In a circuit breaker's solenoid, a plunger is pulled against a fixed iron pole, and that pole is the part to design, for 2 million breakers a year. Distances run inward from the end of the plastic sleeve that holds it. The sleeve's bore is 5.46 mm for the first 2.4 mm, then narrows slightly; its outside is 7 mm, and a wall of the case lies 0.9 mm beyond its end. The plunger is 5 mm thick with a coned nose, 2.7 mm across at the tip and 4.4 mm at its root 1.8 mm behind, where a flat shoulder begins. At rest the tip is at 7.6 mm, and it travels 4.2 mm toward the pole. A 1.8 mm striker runs through the pole. A return spring (2.6 mm outside, 10 mm free, 0.165 N/mm) must press on the plunger's tip with 0.5 N at rest.

The pole must carry flux, so it is soft low-carbon steel, C10C. It is round and steps down from one end, which suits cold heading, and is zinc plated against rust.

For 0.5 N the spring must be 3 mm shorter than free, or 7.0 mm long. Its seat therefore lies 7.6 − 7.0 = 0.6 mm inside the sleeve's end, at the bottom of a 2.8 mm pocket. With the plunger home, the spring still has 2.8 mm there.

A coned mouth matches the plunger's nose with 0.05 mm of clearance all round. Cones bring the iron faces closer while the gap is still long, which raises the pull at the start of the stroke. The flat rim round the mouth, 5.2 mm inside the sleeve, takes the plunger's shoulder and ends the stroke.

A knurled band of 5.5 mm presses into the 5.46 mm bore, and the front is 5 mm, clear of the narrowing sleeve. The collar, 7 mm by 0.8 mm, sets the depth. The striker passes through a 2.1 mm hole.

CAD program (OpenSCAD, mm):

```openscad
// Fixed core. z runs into the sleeve from the collar's outer face, so the sleeve's end lies at z = 0.8.

$fn = 96;

CORE_R = 2.5;
CORE_L = 6;
COLLAR_R = 3.5;
COLLAR_T = 0.8;
CONE_L = 1.8;
SPRING_POCKET = 2.8;

CONE_Z = CORE_L - CONE_L;  // coned poles pull harder across a long gap
FIXED_CORE = [
    [1.05, 0],
    [COLLAR_R, 0],
    [COLLAR_R, COLLAR_T],
    [2.75, COLLAR_T],
    [2.75, 3],
    [CORE_R, 3.6],
    [CORE_R, CORE_L],
    [2.25, CORE_L],
    [1.4, CONE_Z],
    [1.4, CONE_Z - SPRING_POCKET],
    [1.05, CONE_Z - SPRING_POCKET]
];

// A round piece about z, from (r, z) points.
module turned(profile) {
    rotate_extrude()
        polygon(profile);
}

turned(FIXED_CORE);
```
